- Rear plate of the frame that carries a transfer switch's selector and its sprung detent.
- Datum: selector axis; z from the plate's rear face. It rests on plastic bosses for 2.9 screws at (−41, ±39) and (27, ±39).
- A 10.85 mm hub turns in it at the axis.
- Nine pins stand on it by 4 mm spigots, square to it: (−39, ±28), (27, ±30.5), (25, ±14.8), (11, ±29.5), (−4.7, −33.7).
- A buttress has a 3 x 12 tenon, x 33.5 to 36.5, y ±6.
- Two springs, 12 in diameter, push outward with up to 50 N each at x −24.4, z 8.2. They need seats at y ±57.5.
- Each spring's guide, 3 thick, slides 12 outward. Its 8 wide tail passes through the seat; its shoulder, at y 24.8 to 29.3, reaches back to z 0.2 and needs guiding.
- A lock bolt rests on the front face, x −47 to −27.
- Solenoids begin at y ±44, from x −12.5 to 34.5.
- Indoors; 20,000 a year.

This plate must hold nine pins and a bearing in true position, and take two springs that push outward 8.2 mm above its rear face. One blank of 2 mm DC01 does both: it is soft enough to bend, and 20,000 a year pay for a die. Zinc protects it.

The spring seats are tabs 14 mm wide, bent up beside the solenoids at an inside radius of 1 mm, which 2 mm DC01 takes. The two springs push in opposite directions on the same plate, so their forces close within the steel and do not load the plastic bosses.

The small radius seats the springs squarely. A 12 mm spring reaches back to z 2.2; with an inside radius of 2 mm the tab would be flat only from z 4, and the spring's end would stand on the bend and tilt. At 1 mm the flat begins at z 3, where the spring is still 2 x √(6² − 5.2²) = 6 mm wide, so the guide's slot is 7 mm wide through the bend, up to z 3. The spring's end thus bears on the flat alone. The 7 mm of tab left at the root carry 50 N x 7.2 mm / (7 x 2² / 6) = 77 MPa, which is low for this steel; above z 3 the slot is 3.3 mm wide and guides the tail.

Slots 3.3 mm wide guide the 3 mm spring guides, both in the plate and through the tabs. The 11 mm hub hole and the nine 4 mm holes are reamed after blanking, as they set bearing play and pin positions. A lug at the right takes the buttress's tenon.

The part in OpenSCAD (millimetres):

```openscad
// Rear cheek.

$fn = 96;
eps = 0.01;

GAP = 0.1;
CLEAR_D = 3.2;
HUB_D = 11;
REAR_Z = 8;
CHEEK_T = 2;
CHEEK_X = [-47, 32.5];
FRAME_Y = 44;
PILLARS = [for (s = [1, -1], p = [[-39, 28], [27, 30.5]]) [p[0], s * p[1]]];
FRAME_SCREWS = [for (s = [1, -1], x = [-41, 27]) [x, s * 39]];
STAR_ROOT = 8.5;
STAR_TIP = 15.5;
STAR_FLANK = 10;
STAR_Z = 13.7;
ROLLER_D = 10;
ROLLER_L = 5;
LEVER_ARM = 25;
STUD_D = 4;
GUIDE_X = 0.6 - LEVER_ARM;
ABUTMENT_X = [GUIDE_X - 7, GUIDE_X + 7];
ABUTMENT_BEND = 1;  // a larger radius would reach under the spring's end
SPRING_Z = STAR_Z + ROLLER_L / 2;
SPRING_SEAT = 14.5;
ABUTMENT_Y = 57.5;
GUIDE_W = 8;
GUIDE_T = 3;
GUIDE_SHOULDER = 4.5;
GUIDE_TRAVEL = 12;
GUIDE_SLOT_W = GUIDE_T + 0.3;
BEND_SLOT_W = 7;
GUIDE_SLOT_H = SPRING_Z - REAR_Z + GUIDE_W / 2 + 0.15;
ABUTMENT_H = SPRING_Z - REAR_Z + 7;
BUTTRESS_X = 33.5;
BUTTRESS_Y = 17;
BUTTRESS_T = 3;
BUTTRESS_TENON = 12;
REST_D = 9;
STOP_R = 34;
STOP_ANGLE = 262;
COIL_X = 11;
PLUNGER_Y = [34, 85];
REST_STUDS = [for (s = [1, -1]) [COIL_X, s * (PLUNGER_Y[0] - REST_D / 2)]];
CORNER_R = 2;

function polar(radius, angle) = radius * [cos(angle), sin(angle)];

// Distance from the shaft of a roller that lies on both flanks of a notch of the star.
function roller_seat() =
    let (
        tip = polar(STAR_TIP, 45),
        chord = norm(tip - [STAR_ROOT, 0]),
        rise = sqrt(pow(STAR_FLANK, 2) - pow(chord, 2) / 4) / chord,
        x = (tip[0] + STAR_ROOT) / 2 - tip[1] * rise,
        y = tip[1] / 2 + (tip[0] - STAR_ROOT) * rise
    )
    x + sqrt(pow(STAR_FLANK + ROLLER_D / 2, 2) - pow(y, 2));

LEVER_Y = roller_seat();
seat = LEVER_Y + SPRING_SEAT;
knee = ABUTMENT_Y - ABUTMENT_BEND;

module rect(x0, x1, y0, y1, r = 0) {
    offset(r = r) offset(delta = -r)
        translate([x0, y0]) square([x1 - x0, y1 - y0]);
}

module discs(d, places = [[0, 0]]) {
    for (p = places) translate(p) circle(d = d);
}

module slot(d, start, end) {
    hull() discs(d, [start, end]);
}

// Lug with the window for the buttress's tenon.
module buttress_lug() {
    tenon = BUTTRESS_TENON / 2 + GAP;
    back = BUTTRESS_X + BUTTRESS_T;
    difference() {
        rect(CHEEK_X[1] - 4, back + 3, -BUTTRESS_Y, BUTTRESS_Y, 2);
        rect(BUTTRESS_X - GAP, back, -tenon, tenon);
    }
}

// The arms run long through the rounding, so that their ends are cut square.
module outline() {
    intersection() {
        offset(r = -CORNER_R) offset(r = 2 * CORNER_R) offset(delta = -CORNER_R) {
            rect(CHEEK_X[0], CHEEK_X[1], -FRAME_Y, FRAME_Y);
            rect(ABUTMENT_X[0], ABUTMENT_X[1], -knee - 2 * CORNER_R, knee + 2 * CORNER_R);
        }
        rect(CHEEK_X[0] - 1, CHEEK_X[1] + 1, -knee, knee);
    }
}

module plate() {
    linear_extrude(CHEEK_T) difference() {
        union() {
            outline();
            buttress_lug();
        }
        discs(HUB_D);
        discs(STUD_D, concat(
            PILLARS,
            [[LEVER_ARM, LEVER_Y], [LEVER_ARM, -LEVER_Y]],
            REST_STUDS,
            [polar(STOP_R, STOP_ANGLE)]
        ));
        discs(CLEAR_D, FRAME_SCREWS);
    }
}

// Bent up from the end of an arm of the plate.
module abutment() {
    centre = [knee, CHEEK_T + ABUTMENT_BEND];
    step = 360 / $fn;
    translate([ABUTMENT_X[0], 0, 0])
        rotate([90, 0, 90])
            linear_extrude(ABUTMENT_X[1] - ABUTMENT_X[0])
                polygon(concat(
                    [[knee - 2, 0]],
                    [for (i = [0 : $fn / 4]) centre + polar(ABUTMENT_BEND + CHEEK_T, 270 + i * step)],
                    [[ABUTMENT_Y + CHEEK_T, ABUTMENT_H], [ABUTMENT_Y, ABUTMENT_H]],
                    [for (i = [0 : $fn / 4]) centre + polar(ABUTMENT_BEND, 360 - i * step)],
                    [[knee - 2, CHEEK_T]]
                ));
}

module guide_slots() {
    translate([0, 0, -eps]) linear_extrude(GUIDE_SLOT_H + eps)
        for (ends = [
            [seat - GUIDE_SHOULDER - 3.5, seat + GUIDE_TRAVEL],
            [ABUTMENT_Y - 4, ABUTMENT_Y + 4]
        ])
            slot(GUIDE_SLOT_W, [GUIDE_X, ends[0]], [GUIDE_X, ends[1]]);
    // Wider through the bend, so that the spring's end bears on the flat alone.
    translate([0, 0, -1]) linear_extrude(CHEEK_T + ABUTMENT_BEND + 1)
        rect(GUIDE_X - BEND_SLOT_W / 2, GUIDE_X + BEND_SLOT_W / 2, knee, ABUTMENT_Y + 4);
}

difference() {
    union() {
        plate();
        // abutments of the snap springs
        for (side = [0, 1]) mirror([0, side, 0]) abutment();
    }
    for (side = [0, 1]) mirror([0, side, 0]) guide_slots();
}
```
